A sprung wheel arm swings on this pin in a U-shaped aluminium fork. Measured from the fork's first outer face, the cheeks lie at 0 to 4 mm and 36.6 to 40.6 mm, with bores reamed in line to 10 mm. Between them sits the arm with two flanged plastic bushes, each 10 mm long, whose bore is 10.04 mm when fitted.

The arm moves only 5° each way, but does so at every floor joint for years. The pin carries about 150 N across its axis when the motor pulls at its peak, and next to nothing along it. The wheel stands 46 mm to the side of the arm, which raises the load to about 450 N at the nearer bush. A technician must be able to draw it out with hand tools and use it again. Dry indoor air, no lubrication. Quantity: 2,000 a year.

Strength does not size this pin. Even with all 450 N in one plane the shear is 450 / 78 = 6 MPa, and the nearer bush sees 450 / (10 × 10) = 4.5 MPa. The bushes and bores set the diameter, so the shank is 9.96 mm: it slides in by hand through both cheeks.

It is turned from free-cutting steel and blackened, which gives the plastic bushes a smooth, harder partner than aluminium would.

A 14 mm head, 2 mm thick, stops it at one cheek. At the other end a groove 8 mm in diameter and 1.05 mm wide takes a standard E-clip, which comes off with a screwdriver. The groove starts 41.2 mm from the head, so the 40.6 mm fork has 0.6 mm of play and the clip is never forced. Nearly 3 mm of shank beyond the groove backs the clip.

CAD program (build123d, mm):

```python
"""Pivot pin. z = 0 is the outer face of its head; the fork's first outer face lies at z = 2."""

from build123d import *

ARM_W = 30
PIVOT_D = 10
FORK_GAP = ARM_W + 2.6
FORK_WALL = 4


def stepped(steps, sign, edge=0.4):
    """The flank (radius, z) of turned steps (diameter, length), every outer corner chamfered; sign -1 for a bore."""
    points, z = [], 0
    for k, (d, length) in enumerate(steps):
        r = d / 2
        proud = [d and edge and not (0 <= j < len(steps) and sign * (d - steps[j][0]) < 2.5 * edge) for j in (k - 1, k + 1)]
        points += [(r - sign * edge, z), (r, z + edge)] if proud[0] else [(r, z)]
        z += length
        points += [(r, z - edge), (r - sign * edge, z)] if proud[1] else [(r, z)]
    return points


def turned(outside, inside=None):
    """A turned blank along z from its outside and inside steps."""
    with BuildPart() as blank:
        with BuildSketch(Plane.XZ):
            with BuildLine():
                Polyline(*stepped(outside, 1), *stepped(inside or [(0, sum(length for _, length in outside))], -1)[::-1], close=True)
            make_face()
        revolve(axis=Axis.Z)
    return blank.part


PIVOT_GRIP = FORK_GAP + 2 * FORK_WALL + 0.6
PIVOT_PIN, PIVOT_GROOVE = [(14, 2), (PIVOT_D - 0.04, PIVOT_GRIP + 4)], (8, 2 + PIVOT_GRIP, 1.05)  # groove for DIN 6799 8


def ring(bore, d, height, z=0):
    with BuildPart() as piece:
        with BuildSketch(Plane.XY.offset(z)):
            Circle(d / 2)
            Circle(bore / 2, mode=Mode.SUBTRACT)
        extrude(amount=height)
    return piece.part


def groove(d, z, width):
    return ring(d, d + 8, width, z)


with BuildPart() as pin:
    add(turned(PIVOT_PIN))
    add(groove(*PIVOT_GROOVE), mode=Mode.SUBTRACT)

result = pin.part
```
